The plastic body of a floor-sweeping robot hangs from its roof. Low on its flanks it is only steadied, by four posts on the aluminium side plates. Design the post. Distances run outward from the side plate's outer face.

- Side plate: 3 mm thick, with an 8.2 mm hole for each post.
- Body flank: inner face at 35 mm, outer face at 39 mm, with a 14 mm hole. The flank must stay free to move with temperature.
- A steel sleeve, 9 mm across and 8 mm long, stands on the post's end and finishes flush with the flank's outer face. An M5 x 20 screw with a 1.5 mm washer clamps it.
- The body is lowered over the posts from above and may catch on them.
- Load: up to 90 N sideways from the flank, when someone leans on the handle.
- 800 a year.

The sleeve sets the length: 39 - 8 = 31 mm, which leaves 4 mm of air behind the flank. Since the body comes down over the post, I give the outer end a 4 mm, 45 degree lead-in. That decides the diameter. A 24 mm bar keeps a 16 mm flat for the 9 mm sleeve, where a 14 mm bar would keep only 6.

Strength is no issue: 90 N at 37 mm is 3.3 N m, or 2.5 MPa in a 24 mm section.

I turn it from 6061 bar, which welds to the aluminium plate. An 8 mm spigot, 2.5 mm long, places it in its hole without coming through. The M5 thread goes in a 14 mm deep hole. The screw reaches 10.5 mm into it, about two diameters, which suits aluminium.

The model, in FreeCAD:

```python
"""Body post."""

import FreeCAD as App
import Part
from FreeCAD import Vector

HALF = 295
WALL = 4
PLATE = 3
SIDE_IN = 253
SIDE_OUT, SKIN_IN = SIDE_IN + PLATE, HALF - WALL
BODY_POST_D = 24
BODY_GAP = 4

d = BODY_POST_D
gap = BODY_GAP
lead_in = 4

top = SKIN_IN - SIDE_OUT - gap

spigot_tip = Part.makeCone(7 / 2, 8 / 2, 0.5, Vector(0, 0, -2.5))
spigot = Part.makeCylinder(8 / 2, 2, Vector(0, 0, -2))
post = Part.makeCylinder(d / 2, top - lead_in)
post_tip = Part.makeCone(d / 2, d / 2 - lead_in, lead_in, Vector(0, 0, top - lead_in))
body = post.multiFuse([post_tip, spigot, spigot_tip])

hole = Part.makeCylinder(5 / 2, 14, Vector(0, 0, top - 14))  # M5

result = body.cut(hole).removeSplitter()
Part.show(result)
```
